- Job: base and front of a one-unit rack fan tray. It carries the whole 3 kg from the front posts and lets air in from below.
- Datum: middle of the front face's lower edge; x right, y rearward, z up.
- Rack: EIA-310, holes on 465.1 x 31.75 centred at z 21.75; 450 between posts; panel at most 482.6 x 43.7.
- Cover: stands on the floor back to y 207. M4 points at x ±209.5, y 22 and 167, and on the panel's back at x ±207.5, z 32. Once fixed, it stiffens the floor.
- Fans: three, 120 square, centred at x 0 and ±128, y 118.5; together 87 l/s upward. No opening may admit a 12 mm finger.
- Display case, centred at z 21.75: rim 42.2 x 23.2; 4.6 mm bosses at x ±34, z 26.75 and 11.25.
- Two snap-in switches at x ±61.5, z 21.75: cut-out 19.8 x 12.9 after coating, panel 2 to 3 thick.
- Dry room, black finish. 3,000 a year.

The ears carry everything, so floor and panel are one sheet with a single bend and no joint at the most heavily bent place. I use 2 mm DC01 steel, which also suits the snap-in switches. It is turret-punched flat, bent and powder-coated.

The floor is 443 wide, 3.5 mm clear of each post. A 2 mm relief beside each ear separates the bend from the flat ear.

Air enters through 99 slots of 38 x 8, about 287 cm², so 87 l/s passes at 3 m/s. The 8 mm width keeps a finger out. The webs are 4 mm, two thicknesses, and one punch makes every slot.

The display window is 43 x 24, which leaves the rim 0.4 mm a side. The boss holes are 6 mm, so the rim does the locating. The switch windows are 20 x 13.2 to allow for the coat. The lowest boss hole stays 4.7 mm above the bend.

Four 4 mm holes in the floor take press-in studs. The panel has no holes at its two M4 points: studs welded to its back leave the face clean.

The model, in CadQuery:

```python
"""Chassis."""

import cadquery as cq

CHASSIS_T, CHASSIS_R = 2, 1.5  # sheet and inside radius
PANEL_W, PANEL_H, PANEL_CORNER = 480, 43.5, 3
PANEL_MID = PANEL_H / 2
RACK_X, RACK_Z, RACK_SLOT = 465.1, 31.75, (10.5, 7.5)  # EIA-310 rack, 19 in, 1U
FLOOR_W, FLOOR_D, FLOOR_CORNER = 443, 207, 8
RELIEF_W, RELIEF_H = 2, 4.5  # bend relief under each ear
WINDOW, BOSS_PASS = (43, 24), 6  # for the rim and the bosses of the display case
ROCKER_X, ROCKER_CUT = 61.5, (20, 13.2)  # a 21 x 15 snap-in rocker takes 19.8 x 12.9 in a panel of 2 to 3; the rest is for the coat
STUD_D = 4
STUD_X = 209.5
STUD_REAR = 167
STUD_FRONT = 22
STUDS = [(side * STUD_X, y) for y in (STUD_FRONT, STUD_REAR) for side in (-1, 1)]
VENT, VENT_PITCH, VENT_COUNT = (38, 8), (42, 12), (9, 11)  # intake slots in the floor, with webs of two thicknesses
FAN_Y = 118.5
BOSS_X = 34
BOSS_ROWS = (5, -10.5)
BOSSES = [(side * BOSS_X, y) for y in BOSS_ROWS for side in (-1, 1)]

bend = CHASSIS_R + CHASSIS_T

floor = (
    cq.Workplane("XY", origin=(0, bend, 0))
    .box(FLOOR_W, FLOOR_D - bend, CHASSIS_T, centered=(True, False, False))
    .edges("|Z and >Y")
    .fillet(FLOOR_CORNER)
    .copyWorkplane(cq.Workplane("XY", origin=(0, FAN_Y, 0)))
    .rarray(*VENT_PITCH, *VENT_COUNT)
    .slot2D(*VENT)
    .cutBlind(CHASSIS_T)
    .copyWorkplane(cq.Workplane("XY"))
    .pushPoints(STUDS)
    .circle(STUD_D / 2)
    .cutBlind(CHASSIS_T)
)

fold = (
    cq.Workplane("YZ", origin=(0, bend, bend))
    .circle(bend)
    .circle(CHASSIS_R)
    .extrude(FLOOR_W / 2, both=True)
    .intersect(cq.Workplane("XY").box(FLOOR_W, bend, bend, centered=(True, False, False)))
)

panel = (
    cq.Workplane("XZ", origin=(0, 0, PANEL_MID))
    .rect(PANEL_W, PANEL_H)
    .extrude(-CHASSIS_T)
    .edges("|Y")
    .fillet(PANEL_CORNER)
    .pushPoints([(0, 0)])
    .rect(*WINDOW)
    .cutBlind(-CHASSIS_T)
    .pushPoints(BOSSES)
    .circle(BOSS_PASS / 2)
    .cutBlind(-CHASSIS_T)
    .rarray(RACK_X, RACK_Z, 2, 2)
    .slot2D(*RACK_SLOT)
    .cutBlind(-CHASSIS_T)
    .pushPoints([(-ROCKER_X, 0), (ROCKER_X, 0)])
    .rect(*ROCKER_CUT)
    .cutBlind(-CHASSIS_T)
    .copyWorkplane(cq.Workplane("XZ"))
    .pushPoints([(0, 0)])
    .rect(FLOOR_W + 2 * RELIEF_W, 2 * bend)
    .cutBlind(-CHASSIS_T)
    .rarray(FLOOR_W + RELIEF_W, 1, 2, 1)
    .slot2D(2 * RELIEF_H, RELIEF_W, 90)
    .cutBlind(-CHASSIS_T)
)

result = floor.union(fold).union(panel)
```
